Please design the 9 mm long housing section where power enters a 60 mm square servo motor. It also keeps the brake in line with the stator. Datum: front face and shaft axis, y up, z rearward.

- Front: the stator frame's spigot, 54.47 across, 1.5 long.
- Rear: the brake bracket's spigot, 50.97 across, 1.5 long but cut back to 0.4 over the power socket, and an O-ring needing an unbroken flat from 52 to 54 across.
- Four M3 tie screws pass at (27, 16.4) and its quarter turns.
- Power socket, flush in the top: flange 21.4 wide, 2 thick, z 0 to 8.1; body 18.6 wide, 6.7 deep, z 2.1 to 8.1.
- Earth screw on the frame at (15.3, 26.2), with a washer and tag 4.8 across under its head; the tag rises to z 6.5 and reaches 2.9 toward the middle. Its wire, 1.4 thick, comes from the bore at z 5.2.
- Neighbours have 38 mm flats; M5 heads pass on the diagonals, 35 from the axis.

Resin will fill the inside. IP65, 60,000 a year.

The two spigots decide the accuracy, so this is an A380 die casting with both ends turned. The front register is 54.5 across and 1.7 deep, the rear seat 51 and 1.8. Each leaves 0.03 mm of play on diameter and is deeper than its spigot, so neither spigot holds the outer faces apart.

The socket's notch is open at the front and closed at the rear. Its core pulls straight out, with 1.5° of draft, and 0.7 mm of metal stays behind the notch. That keeps the O-ring's face whole. The socket's flange is 8.1 mm long, and the notch is 8.3 mm deep. With no play there, a flange 0.1 mm too long would hold the band 0.1 mm off the frame. The 0.2 mm allows for that and for a notch cast 0.1 mm too shallow. The resin inside must stop short of the bracket's spigot, at z 7.5, so it can't be trusted to fill this gap at z 8.1 to 8.3. A bead of epoxy on the socket's rear face and its edges, laid before the band slides on, fills it. That keeps water out and backs the thin wall against the O-ring's push. Ledges lie under the socket's flange, 2.3 mm down at the front. The gap left for resin narrows from 0.3 mm a side there to under 0.1 at the rear.

The earth pocket also opens forward and into the bore, so resin can reach it. At 7.3 mm deep it clears the tag by 0.8 and leaves a 1.7 mm floor. Hollow R7.5 corners leave 5.0 mm round each bolt axis for a 4.25 mm head radius. The tie holes are 3.4 mm.

CAD program (FreeCAD, mm):

```python
"""Connection band."""

import math
import FreeCAD as App
import Part
from FreeCAD import Vector

BAND_AT = 42
BRACKET_AT = 51
BAND_L = BRACKET_AT - BAND_AT
SIDE, FLAT = 60, 38  # the square, and what the corner channels leave of each side
EDGE_R, CHANNEL_R = 1, 7.5  # edges of the sides; hollow of the corner channels
STOCK, LEAD = 0.4, 0.3  # machining stock on castings; lead-in chamfers
DRAFT, CORE_DRAFT = 0.6, 3
ROOT_R = 0.8
TIE_XY = (27, 16.4)
CLEAR = {2: 2.4, 2.5: 2.9, 3: 3.4}  # clearance holes
BAND_REGISTER_D, BAND_REGISTER_L, BAND_BORE_R, BAND_SEAT_D, BAND_SEAT_L = 54.5, 1.7, (25.8, 25.1), 51, 1.8
SOCKET_W, SOCKET_FLANGE_T, SOCKET_END = 21.4, 2, 50.1  # behind it the band's seal face runs on unbroken
SOCKET_BODY_W = 18.6
SOCKET_H = 6.7
NOTCH_PLAY = 0.3
NOTCH_END_PLAY = 0.2  # behind the socket, so that it can't hold the band off the frame
NOTCH_DRAFT = 1.5
EARTH_XY = (15.3, 26.2)
EARTH_POCKET_R = 2.65
EARTH_POCKET_L = 7.3


def pinwheel(x, y):
    return [(x, y), (-y, x), (-x, -y), (y, -x)]


def outline(points, z, inset=0):
    """A wire through counterclockwise corners (u, v), or (u, v, radius) where they are rounded, moved in by inset."""
    corners = []
    for i, point in enumerate(points):
        before, after = points[i - 1], points[(i + 1) % len(points)]
        corner = Vector(point[0], point[1], z)
        d1 = (corner - Vector(before[0], before[1], z)).normalize()
        d2 = (Vector(after[0], after[1], z) - corner).normalize()
        inward = Vector(-d1.y - d2.y, d1.x + d2.x, 0)
        corner = corner + inward * (inset / (1 + d1.dot(d2)))
        if len(point) == 2:
            corners.append([corner])
            continue
        convex = d1.cross(d2).z > 0
        radius = point[2] - inset if convex else point[2] + inset
        half = d1.getAngle(d2) / 2
        tangent = radius * math.tan(half)
        middle = corner + (d2 - d1).normalize() * (radius / math.cos(half) - radius)
        corners.append([corner - d1 * tangent, middle, corner + d2 * tangent])
    edges = []
    for i, corner in enumerate(corners):
        if len(corner) == 3:
            edges.append(Part.Arc(*corner).toShape())
        edges.append(Part.LineSegment(corner[-1], corners[(i + 1) % len(corners)][0]).toShape())
    return Part.Wire(edges)


def tapered(points, z, height, taper):
    """A drafted prism that narrows upwards from z."""
    inset = height * math.tan(math.radians(taper))
    return Part.makeLoft([outline(points, z), outline(points, z + height, inset)], True, True)


def revolved(points):
    """A half section through corners (r, z), revolved about z."""
    wire = Part.makePolygon([Vector(r, 0, z) for r, z in points + points[:1]])
    return Part.Face(wire).revolve(Vector(0, 0, 0), Vector(0, 0, 1), 360)


def body_outline():
    """The square with its four channels, which let a key reach the mounting bolts."""
    side, flat = SIDE / 2, FLAT / 2
    points = []
    for a, b, c in zip(pinwheel(side, -flat), pinwheel(side, flat), pinwheel(flat, flat)):
        points += [(*a, EDGE_R), (*b, EDGE_R), (*c, CHANNEL_R)]
    return points


def earth_pocket():
    """Room in the band for the earth screw, its tag and the wire, open to the bore."""
    x, y = (at + EARTH_POCKET_R for at in EARTH_XY)
    points = [(SOCKET_W / 2, 20), (x, 16), (x, y, EARTH_POCKET_R), (SOCKET_W / 2 + 1.5, y, ROOT_R)]
    return tapered(points, -STOCK, EARTH_POCKET_L + STOCK, CORE_DRAFT)


def socket_notch():
    """The band's notch for the power socket, with ledges under the socket's flange; it is open to the front."""
    parts = []
    for width, deep in ((SOCKET_BODY_W, SOCKET_H + 2), (SOCKET_W, SOCKET_FLANGE_T)):
        x = width / 2 + NOTCH_PLAY
        y = SIDE / 2 - deep - NOTCH_PLAY
        points = [(-x, y), (x, y), (x, y + 12), (-x, y + 12)]
        parts.append(tapered(points, -STOCK, SOCKET_END + NOTCH_END_PLAY - BAND_AT + STOCK, NOTCH_DRAFT))
    return parts[0].fuse(parts[1]).removeSplitter()


def connection_band_casting():
    register_r, step, end = BAND_REGISTER_D / 2 - STOCK, BAND_REGISTER_L - STOCK, BAND_L + STOCK
    casting = tapered(body_outline(), -STOCK, end + STOCK, DRAFT)
    casting = casting.cut(revolved([(0, -STOCK), (register_r + 0.1, -STOCK), (register_r - 0.1, step), (BAND_BORE_R[0], step), (BAND_BORE_R[1], end), (0, end)]))
    casting = casting.cut(socket_notch())
    return casting.cut(earth_pocket())


register_r, seat_r, floor = BAND_REGISTER_D / 2, BAND_SEAT_D / 2, BAND_L - BAND_SEAT_L
band = connection_band_casting()
band = band.cut(revolved([(0, -1), (SIDE, -1), (SIDE, 0), (register_r + LEAD, 0), (register_r, LEAD), (register_r, BAND_REGISTER_L), (0, BAND_REGISTER_L)]))
band = band.cut(revolved([(0, floor - 1), (seat_r - 1, floor - 1), (seat_r, floor), (seat_r, BAND_L - LEAD), (seat_r + LEAD, BAND_L), (SIDE, BAND_L), (SIDE, BAND_L + 1), (0, BAND_L + 1)]))
for x, y in pinwheel(*TIE_XY):
    band = band.cut(Part.makeCylinder(CLEAR[3] / 2, BAND_L + 2, Vector(x, y, -1)))

result = band.removeSplitter()
Part.show(result)
```
